A battery pack of 0.83 kg stands upright inside a tube of 83.5 mm bore. This piece holds its top end sideways and steadies the chassis in the tube. The chassis slides in and out for service.

Datum: the piece's lower face, on the axis.
- The pack is 75 x 38 mm with 9.5 mm corner radii, and its top reaches 4 mm above the datum. Its leads leave upward at (26, 7), three wires side by side, 7 mm in all.
- Two chassis rails, 19.05 wide (x) and 7.94 thick, pass at y = ±33. Each has a clear hole for an M3 screw 8 mm above the datum.
- Three leads of up to 4 mm must get past, near the tube's wall.
- Electronics begin 16 mm above the datum.

It is dry inside. It must not scratch the bore or short a wire. Five a year.

Acetal insulates, slides on metal without scoring it, and mills quickly from a turned blank, which is all that five a year justify.

The disc is 82.6 mm across, so it has 0.45 mm a side in the tube, and 12 mm thick, 4 mm short of the electronics. A pocket 4 mm deep takes the pack's end with 0.3 mm of play all round.

Two slots open to the rim let the rails pass. Their floors lie on the rails' inner faces, so one M3 screw through each rail pulls the disc tight. The threads sit 8 mm up, in the middle of the solid above the pocket.

Four notches, 10 mm wide and open to the rim, let the leads be laid in from the side with their plugs on. A 12 mm hole at (26, 7) passes the battery's wires.

The model, in CadQuery:

```python
"""Middle disc."""

import cadquery as cq

PITCH = {3: 0.5}
EDGE = 0.5  # broken edge
DISC_D = 82.6
CRADLE_T = 12
RAIL_W = 19.05
RAIL_T = 7.938
RAIL_Y = 33
LEAD_HOLE_D, NOTCH_W, NOTCH_R, NOTCH_ANGLE = 12, 10, 35.5, 53
PACK_X = 75
PACK_Y = 38
CELL_D = 19
PACK_LEAD = (26, 7)
PACK_PLAY = 0.3
PACK_TOP_POCKET = 4
MID_SCREW_H = (CRADLE_T + PACK_TOP_POCKET) / 2
SIDES = (-1, 1)

NOTCH_ANGLES = (NOTCH_ANGLE, 180 - NOTCH_ANGLE, 180 + NOTCH_ANGLE, -NOTCH_ANGLE)
POCKET_X, POCKET_Y, POCKET_R = PACK_X + 2 * PACK_PLAY, PACK_Y + 2 * PACK_PLAY, CELL_D / 2 + PACK_PLAY
RAIL_SLOT_W, RAIL_SLOT_Y, RAIL_SLOT_R = 26, RAIL_Y - RAIL_T / 2, 3.4


def tapped(y, z, size, depth):
    """Threads of that depth, drilled three pitches further."""
    core = round(size - PITCH[size] + 0.04, 1)
    drill_depth = round(depth + 3 * PITCH[size], 1)
    return (
        cq.Workplane("XY", origin=(0, 0, z))
        .polyline([
            (0, y),
            (size / 2, y),
            (size / 2, y - depth),
            (core / 2, y - depth),
            (core / 2, y - drill_depth),
            (0, y - drill_depth - 0.3 * core),
        ])
        .close()
        .revolve(360, (0, 0, 0), (0, 1, 0))
    )


disc = cq.Workplane("XY").circle(DISC_D / 2).extrude(CRADLE_T).faces("|Z").edges().chamfer(EDGE)

pack_pocket = (
    cq.Workplane("XY")
    .rect(POCKET_X, POCKET_Y)
    .extrude(PACK_TOP_POCKET)
    .edges("|Z")
    .fillet(POCKET_R)
)
disc = disc.cut(pack_pocket)

cable_notch = cq.Workplane("XY").center(NOTCH_R + NOTCH_W, 0).slot2D(3 * NOTCH_W, NOTCH_W).extrude(CRADLE_T)
for angle in NOTCH_ANGLES:
    disc = disc.cut(cable_notch.rotate((0, 0, 0), (0, 0, 1), angle))

rail_slots = (
    cq.Workplane("XY")
    .pushPoints([(0, s * (RAIL_SLOT_Y + RAIL_W / 2)) for s in SIDES])
    .rect(RAIL_SLOT_W, RAIL_W)
    .extrude(CRADLE_T)
    .edges("|Z")
    .fillet(RAIL_SLOT_R)
)
disc = disc.cut(rail_slots)

lead_hole = cq.Workplane("XY").center(*PACK_LEAD).circle(LEAD_HOLE_D / 2).extrude(CRADLE_T)
cradle_thread = tapped(RAIL_SLOT_Y, MID_SCREW_H, 3, 9)

result = disc.cut(lead_hole).cut(cradle_thread).cut(cradle_thread.mirror("XZ"))
```
